- Planet for the first three stages of a small track drive, three in each: 9,000 a year.
- Turns on a hardened, ground pin of 2.02 mm that stands 2.8 mm out of a carrier at 7.8 mm from the main axis.
- Meshes with a 15-tooth sun and a fixed 45-tooth ring, both module 0.5 and 20°; the sun's shift is 0.3, the ring's 1.0 outward.
- Lies between the carrier's face and a steel washer, 3.05 mm apart.
- Fastest place: 8,300 rpm on its pin, with about 5 N on the pin. Heaviest: 520 rpm with 83 N.
- Greased once and hard to reach afterwards.
- The shop invests in forming tools above 5,000 pieces a year.

At 9,000 a year a press tool pays, and sintered steel suits the job for a second reason: its pores hold oil, so the gear is its own bush. It is pressed, sized, hardened and soaked.

The space between sun and ring sets 15 teeth with a shift of 0.3 and 8.8 mm tips. The face is 3 mm, which leaves 0.05 mm of float. In the heaviest stage the pin pressure is 83 / (2.02 × 2.4) = 17 MPa.

The bore is 2.12 mm. Its 0.1 mm of play is more than a ground gear needs, because hardening comes after sizing and moves the bore a little.

Both faces step down by 0.15 mm at the bore and the tips. These chamfers end in flats, 0.15 mm wide at the tips and 0.09 mm at the bore, rather than running out to nothing, since a feather edge on the punch would break.

CAD program (build123d, mm):

```python
"""Narrow planet."""

import math
from build123d import *

EDGE = 0.2
PRESS = 0.02
MODULE, PRESSURE_ANGLE, BACKLASH = 0.5, 20, 0.03
SUN_TEETH = PLANET_TEETH = 15
SHIFT = 0.3
GEAR_TIP_D = MODULE * (SUN_TEETH + 2 + 2 * SHIFT)
GEAR_ROOT_D = MODULE * (SUN_TEETH - 2.5 + 2 * SHIFT)
NARROW_FACE = 3
SHORT_PIN_HOLE = 2  # the smallest reamer, so the short pins are oversize by the press
SHORT_PIN_D = SHORT_PIN_HOLE + PRESS
NARROW_PLAY = 0.1
SINTER_SINK, SINTER_LAND, SINTER_RAMP = 0.15, 0.15, 0.25  # a pressed planet's chamfers end in a flat, which spares the punch a feather edge


def polar(r, angle):
    return (r * math.cos(math.radians(angle)), r * math.sin(math.radians(angle)))


def spaced(count, phase=0):
    return [phase + 360 * k / count for k in range(count)]


def half_section(*corners):
    """A turned piece's half section through (diameter, z) corners."""
    with BuildSketch(Plane.XZ) as section:
        Polygon(*[(d / 2, z) for d, z in corners], align=None)
    return section.sketch


def flank(teeth, shift, thinning, inner_d, outer_d, steps=4):
    """An involute flank as (radius, degrees from the tooth's middle), outward."""
    alpha = math.radians(PRESSURE_ANGLE)
    base = MODULE * teeth / 2 * math.cos(alpha)
    half = (math.pi / 2 + 2 * shift * math.tan(alpha) - thinning / MODULE) / teeth + math.tan(alpha) - alpha
    first, last = (math.sqrt(max((d / 2 / base) ** 2 - 1, 0)) for d in (inner_d, outer_d))
    rolls = [first + (last - first) * k / steps for k in range(steps + 1)]
    return [(base * math.hypot(1, t), math.degrees(half - t + math.atan(t))) for t in rolls]


GEAR_FLANK = (SUN_TEETH, SHIFT, BACKLASH, GEAR_ROOT_D, GEAR_TIP_D)


def toothed(teeth, shift, thinning, inner_d, outer_d):
    """The outline of a gear, or of the hole in an internal one, with a tooth on +x."""
    side, pitch = flank(teeth, shift, thinning, inner_d, outer_d), 360 / teeth
    with BuildSketch() as outline:
        with BuildLine():
            for a in spaced(teeth):
                rising, falling = ([polar(r, a + hand * off) for r, off in side] for hand in (-1, 1))
                Spline(rising)
                ThreePointArc(rising[-1], polar(outer_d / 2, a), falling[-1])
                Spline(falling[::-1])
                ThreePointArc(falling[0], polar(inner_d / 2, a + pitch / 2), polar(side[0][0], a + pitch - side[0][1]))
        make_face()
    return outline.sketch


bore = SHORT_PIN_D + NARROW_PLAY

mouth, rim = SHORT_PIN_HOLE + 2 * SINTER_LAND, GEAR_TIP_D - 2 * SINTER_LAND
face = [(bore, SINTER_SINK), (mouth, SINTER_SINK), (mouth + 2 * SINTER_RAMP, 0), (rim - 2 * SINTER_RAMP, 0), (rim, SINTER_SINK), (GEAR_TIP_D + 2 * EDGE, SINTER_SINK)]
with BuildPart() as gear:
    extrude(toothed(*GEAR_FLANK), amount=NARROW_FACE)
    revolve(half_section(*face, *[(d, NARROW_FACE - z) for d, z in reversed(face)]), Axis.Z, mode=Mode.INTERSECT)

result = gear.part
```
